When a user lowers the loaded tray onto the deck, two tapered pins must find their holes out of sight. They do so if the tray is within 1.5 mm of its place. Design the block that the tray's rear edge is pushed against on the way down. One stands at each rear corner, 300 a year.

The deck plate is 6 mm thick. An M3 countersunk screw comes up through it and projects 6 mm; take its axis on the plate's top as datum. The seated tray is 8 mm thick and lies on the plate, its rear edge 7.5 mm ahead of the datum. The plate ends 8.5 mm behind and 10 mm outboard, and a fixed wall passes 11 mm outboard.

The load is a hand's push, say 50 N at the tray's height. The block must not touch the tray once the pins hold it.

The block has to guide the tray early and then let go of it. It is 14 mm deep, so its front face is 7 mm ahead of the screw and leaves 0.5 mm to the seated tray. A tray pushed against it is thus 0.5 mm out of place, well inside the 1.5 mm that the pins accept.

It is 15 mm high, 7 mm above the seated tray, so the edge meets it before the tray is down. A 1.5 mm chamfer round the top leads the edge in if it comes down a little too far back.

At 18 mm wide it stays inside the plate's edge and off the wall. On its way down the tray can meet the block as high as its top, and a push of 50 N at 15 mm height makes 0.75 N m. The foot reaches 7 mm behind the screw, so this pulls on the screw with about 107 N, which one M3 holds easily. The thread is 7 mm deep for the 6 mm of screw. It is milled from 6061 and anodised, with corners of R2.5.

The model, in build123d:

```python
"""Tray stop."""

import math
from build123d import *

UP = (0, 0, 1)
DOWN = (0, 0, -1)
STANDING, HANGING = (Align.CENTER, Align.CENTER, Align.MIN), (Align.CENTER, Align.CENTER, Align.MAX)
PITCH = {2.5: 0.45, 3: 0.5, 4: 0.7, 5: 0.8, 6: 1.0}
STOP_W, STOP_D, STOP_H, STOP_LEAD = 18, 14, 15, 1.5


def at(point, way=UP, x=None):
    """A place whose z points along way."""
    return Plane(point, x_dir=x, z_dir=way).location


def holes(points, way, d, depth):
    """Flat-bottomed or through holes that enter at points, in a face that looks along way."""
    with Locations(*[at(p, way) for p in points]):
        Cylinder(d / 2, depth, align=HANGING, mode=Mode.SUBTRACT)


def drilled(points, way, d, depth):
    """Blind holes that end in a 118 degree point."""
    holes(points, way, d, depth)
    with Locations(*[at(Vector(p) - Vector(way) * depth, -Vector(way)) for p in points]):
        Cone(d / 2, 0, d / 2 / math.tan(math.radians(59)), align=STANDING, mode=Mode.SUBTRACT)


def tapped(points, way, size, depth):
    """Blind threads, drilled three pitches deeper."""
    drilled(points, way, size - PITCH[size], depth + 3 * PITCH[size])
    holes(points, way, size, depth)


with BuildPart() as part:
    with BuildSketch():
        RectangleRounded(STOP_W, STOP_D, 2.5)
    extrude(amount=STOP_H)
    chamfer(part.edges().group_by(Axis.Z)[-1], STOP_LEAD)
    tapped([(0, 0, 0)], DOWN, 3, 7)

result = part.part
```
